Inside an armoured-cable gland, the cable's steel wires are spread over this piece and wedged there by a ring. It holds the cable and takes 3 kA of earth fault for one second into the gland's body.

Measure from the face that presses on the inner seal's rim, plus toward the cable.
- Inner seal: rubber socket, 14 mm bore and 3.2 mm deep, on the minus side. This piece backs the seal against 30 bar.
- Body: 18 mm bore up to +1.03, then a seat sloping 30° from the face out to a 19.3 mm bore. The clamp force must land on that seat, not on the rubber.
- Clamping ring: bore 18.8 mm at its mouth, 35° from the axis for 0.5 mm, then 10° from 18.1 down to 15 mm. The mouth stands at +5.5 on 1.25 mm wire and +2.9 on 0.8 mm wire. Braid and tape are thinner still.
- Cable: inner sheath up to 11.4 mm passes through.

Clamp force is 4.5 kN. We make 20,000 a year.

The ring's bore sets both slopes. The long taper lies 10° from the axis, runs 10 mm and starts at 16.1 mm across. Wire stays wedged on it once friction passes 0.18, and four grooves 0.5 mm wide and 0.25 mm deep give edges that bite. Behind it a 35° slope rises to 19.2 mm, where the ring can close fully on braid and tape.

The bore is 11.5 mm to pass the sheath. That leaves a wall of about 0.5 mm at the tip, which may yield a little at full load; I accept this to get the tip under the wires.

A 17.9 mm spigot and a 30° shoulder centre the piece on its seat. The nose is 14.4 mm across, tight in the rubber, with 0.5 mm radii that don't cut it.

Plated brass conducts well and turns easily. Nose, spigot and shoulder are cut in one set-up so that they run true; tapers and grooves follow in a second.

CAD program (CadQuery, mm):

```python
"""Armour cone."""

from math import radians, tan
import cadquery as cq

SEAT_SLOPE = tan(radians(30))  # the body's seat centres the cone
TAPER = tan(radians(10))  # wedges armour wires of 0.8 to 1.25, and locks itself on them
BRAID_TAPER = tan(radians(35))  # a second taper at the wide end closes fully on braid and tape
FINE_EDGE = 0.2
SEAL_BORE = 18
CLAMP_BORE = 19.3  # guides the cone and backs the clamping ring's mouth
CONE_BORE = 11.5
NOSE_D, NOSE_L, NOSE_R = 14.4, 3.2, 0.5  # backs the diaphragm
SPIGOT_D, SPIGOT_L = SEAL_BORE - 0.1, 1
GUIDE_D, SHOULDER_END = CLAMP_BORE - 0.1, 2.3
CONE_D, TAPER_L = 16.1, 10
TAPER_START = SHOULDER_END + (GUIDE_D - CONE_D) / 2 / BRAID_TAPER
CONE_L = TAPER_START + TAPER_L
BITE_COUNT, BITE_PITCH, BITE_W, BITE_DEPTH = 4, 1.5, 0.5, 0.25  # grooves whose edges bite the wires
BITES = [(CONE_D - 2 * (n * BITE_PITCH * TAPER + BITE_DEPTH), TAPER_START + n * BITE_PITCH)
         for n in range(1, BITE_COUNT + 1)]


def rise(wide, narrow, slope):
    """The length of a slope between two diameters."""
    return (wide - narrow) / 2 * slope


def profile(*points):
    """A half section through (diameter, z) points, closed along the axis."""
    return (
        cq.Workplane("XZ")
        .polyline([(0, points[0][1]), *[(d / 2, z) for d, z in points], (0, points[-1][1])])
        .close()
    )


shoulder = SPIGOT_L + rise(GUIDE_D, SPIGOT_D, SEAT_SLOPE)

# Nose, spigot, shoulder and both tapers
cone = (
    profile((NOSE_D, -NOSE_L), (NOSE_D, 0), (SPIGOT_D, 0), (SPIGOT_D, SPIGOT_L),
            (GUIDE_D, shoulder), (GUIDE_D, SHOULDER_END),
            (CONE_D, TAPER_START), (CONE_D - 2 * TAPER_L * TAPER, CONE_L))
    .revolve(360, (0, 0, 0), (0, 1, 0))
    .faces("<Z").workplane().hole(CONE_BORE)
)

# Grooves
for d, z in BITES:
    groove = (
        cq.Workplane("XY", origin=(0, 0, z))
        .circle(GUIDE_D / 2)
        .circle(d / 2)
        .extrude(BITE_W)
    )
    cone = cone.cut(groove)

cone = cone.faces("<Z").edges().fillet(NOSE_R)
cone = cone.faces(">Z").edges(cq.selectors.RadiusNthSelector(0)).chamfer(FINE_EDGE)

result = cone
```
